- Carries a measuring pinion and passes its turning to an angle encoder below.
- Heights are from the top face of the upper bearing, up positive.
- Two 6002 bearings (15 × 32 × 9), side by side from 0 to −18. A DIN 471 circlip holds them from below.
- Pinion: bore 16, from +6 to +46, with a DIN 6885 key 5 wide and 25 long. A cap on top is drawn down by an M6 screw whose tip reaches +27.5.
- Coupling: bore 6, top at −24, with an M3 set screw at −28.
- Speed up to 60 rpm. It turns only the encoder, so the torque is slight, but any runout or slip becomes an error in the vehicle's steering angle.
- Indoors, some dust. 400 a year.

Accuracy, not strength, decides this shaft. C45 is turned from both ends, and the three seats for pinion, bearings and coupling are then ground in one holding, so they share one axis. That holding is between centres, since the seats lie on both sides of the collar, so the shaft has a 60° centre in each end. The stub's is drilled 1.6 mm and is 3.35 mm across its mouth. At the M6 thread the usual 0.3 mm chamfer, at 90°, would give the grinder's centre only an edge to sit on, so a 60° cone opens to 8 mm there, which still leaves the screw nearly 10 mm of full thread.

A 20 mm collar from 0 to +6 separates pinion and bearings: the cap's screw pulls the pinion down on it, and the circlip keeps the bearings up against it. The bearing seat is 15.012 mm for a light press. The pinion seat is 0.02 mm under 16, so the pinion slides on by hand. It ends at +40, below the pinion's top, so the cap clamps the pinion and not the shaft.

The grinding wheel needs room at each shoulder, hence three small undercuts. The keyway is 3 mm deep. The 6 mm stub has a 0.5 mm flat, so the set screw cannot slip round or raise a burr on the seat.

The part in FreeCAD (millimetres):

```python
"""Idler shaft."""

import math
import FreeCAD as App
import Part
from FreeCAD import Vector

EDGE = 0.5
MOUTH = 0.3
GRIP = 0.012
SHAFT_PLAY = 0.02
UNDERCUT, UNDERCUT_R, UNDERCUT_DEEP = None, 0.5, 0.2  # marks the foot of a ground shoulder, where the wheel runs out
DRILL_POINT = 140
UP = Vector(0, 0, 1)


def corners(profile):
    """The corners of a turned profile given as (diameter, z), (diameter, z, chamfer) or (diameter, z, UNDERCUT): one point each, or three for an undercut's arc."""
    points, out = [Vector(p[0] / 2, 0, p[1]) for p in profile], []
    half = math.sqrt(UNDERCUT_R ** 2 - (UNDERCUT_R - UNDERCUT_DEEP) ** 2)
    for k, (p, given) in enumerate(zip(points, profile)):
        before, after = points[k - 1], points[(k + 1) % len(points)]
        if given[2:] == (UNDERCUT,):
            way = math.copysign(1, before.z + after.z - 2 * p.z)  # leads from the shoulder along its seat
            arc = [p + Vector(x, 0, way * z) for x, z in ((0, UNDERCUT_R - half), (-UNDERCUT_DEEP, UNDERCUT_R), (0, UNDERCUT_R + half))]
            out += [[p], arc] if after.z != p.z else [arc[::-1], [p]]
        elif given[2:]:
            out += [[p + (q - p).normalize() * given[2]] for q in (before, after)]
        else:
            out.append([p])
    return out


def section(profile):
    path = corners(profile)
    edges = []
    for corner, following in zip(path, path[1:] + path[:1]):
        if len(corner) == 3:
            edges.append(Part.Arc(*corner).toShape())
        edges.append(Part.LineSegment(corner[-1], following[0]).toShape())
    return Part.Face(Part.Wire(edges))


def groove(seat, floor, start, width):
    """Corners of a square groove in a seat; width runs the way the profile does."""
    return [(seat, start), (floor, start), (floor, start + width), (seat, start + width)]


def keyway(shaft, middle, length):
    """The face of a closed keyway's floor, on the +x side of a shaft."""
    x, r = shaft / 2 - KEY_IN_SHAFT, KEY_WIDTH / 2
    low, high = middle - length / 2, middle + length / 2
    a, b = Vector(x, -r, low + r), Vector(x, -r, high - r)
    c, d = Vector(x, r, high - r), Vector(x, r, low + r)
    return Part.Face(Part.Wire([
        Part.LineSegment(a, b).toShape(),
        Part.Arc(b, Vector(x, 0, high), c).toShape(),
        Part.LineSegment(c, d).toShape(),
        Part.Arc(d, Vector(x, 0, low), a).toShape(),
    ]))


B6002_BORE, B6002_WIDTH = 15, 9
CLIP_15_GROOVE, CLIP_15_SLOT = 14.3, 1.1
KEY_WIDTH, KEY_IN_SHAFT = 5, 3  # DIN 6885 for shafts of 12 to 17
IDLER_BORE = 16
PINION_SEAT, SHAFT_TOP = 6, 40  # above the top face of the upper bearing
IDLER_COLLAR = 20
IDLER_KEY_L = 25
PINION_KEY_AT = (PINION_SEAT + SHAFT_TOP) / 2
IDLER_SEAT = -2 * B6002_WIDTH
IDLER_NECK = -22
IDLER_END = -33
COUPLING_L = 22
COUPLING_TOP = -24
STUB = 6
STUB_FLAT = 0.5
CENTRE_SLOPE = math.tan(math.radians(30))  # of the 60° centres that the seats are ground on
CENTRE_D, CENTRE_MOUTH, CENTRE_WALL, CENTRE_TIP = 1.6, 3.35, 3, 3.5  # in the stub; the last two are how deep the drill's wall and tip go
THREAD_CENTRE = 8  # across the cone at the thread's mouth
THREAD, THREAD_DEPTH, THREAD_PITCH = 6, 14, 1  # ISO 261 coarse thread
THREAD_DRILL = THREAD - THREAD_PITCH
THREAD_DRILL_END = SHAFT_TOP - THREAD_DEPTH - 2 * THREAD_PITCH
IDLER_SHAFT = [(0, IDLER_END + CENTRE_TIP), (CENTRE_D, IDLER_END + CENTRE_WALL), (CENTRE_D, IDLER_END + (CENTRE_MOUTH - CENTRE_D) / 2 / CENTRE_SLOPE), (CENTRE_MOUTH, IDLER_END),
               (STUB - SHAFT_PLAY, IDLER_END, MOUTH), (STUB - SHAFT_PLAY, IDLER_NECK, UNDERCUT), (B6002_BORE + GRIP, IDLER_NECK, EDGE),
               *groove(B6002_BORE + GRIP, CLIP_15_GROOVE, IDLER_SEAT - CLIP_15_SLOT, CLIP_15_SLOT), (B6002_BORE + GRIP, 0, UNDERCUT), (IDLER_COLLAR, 0), (IDLER_COLLAR, PINION_SEAT),
               (IDLER_BORE - SHAFT_PLAY, PINION_SEAT, UNDERCUT), (IDLER_BORE - SHAFT_PLAY, SHAFT_TOP, EDGE),
               (THREAD_CENTRE, SHAFT_TOP), (THREAD, SHAFT_TOP - (THREAD_CENTRE - THREAD) / 2 / CENTRE_SLOPE),
               (THREAD, SHAFT_TOP - THREAD_DEPTH), (THREAD_DRILL, SHAFT_TOP - THREAD_DEPTH), (THREAD_DRILL, THREAD_DRILL_END),
               (0, THREAD_DRILL_END - THREAD_DRILL / 2 / math.tan(math.radians(DRILL_POINT / 2)))]

shaft = section(IDLER_SHAFT).revolve(Vector(0, 0, 0), UP, 360)
shaft = shaft.cut(keyway(IDLER_BORE, PINION_KEY_AT, IDLER_KEY_L).extrude(Vector(IDLER_BORE, 0, 0)))
# flat for the coupling's set screw
shaft = shaft.cut(Part.makeBox(STUB, STUB, COUPLING_L, Vector(STUB / 2 - STUB_FLAT, -STUB / 2, COUPLING_TOP - COUPLING_L)))

result = shaft
Part.show(result)
```
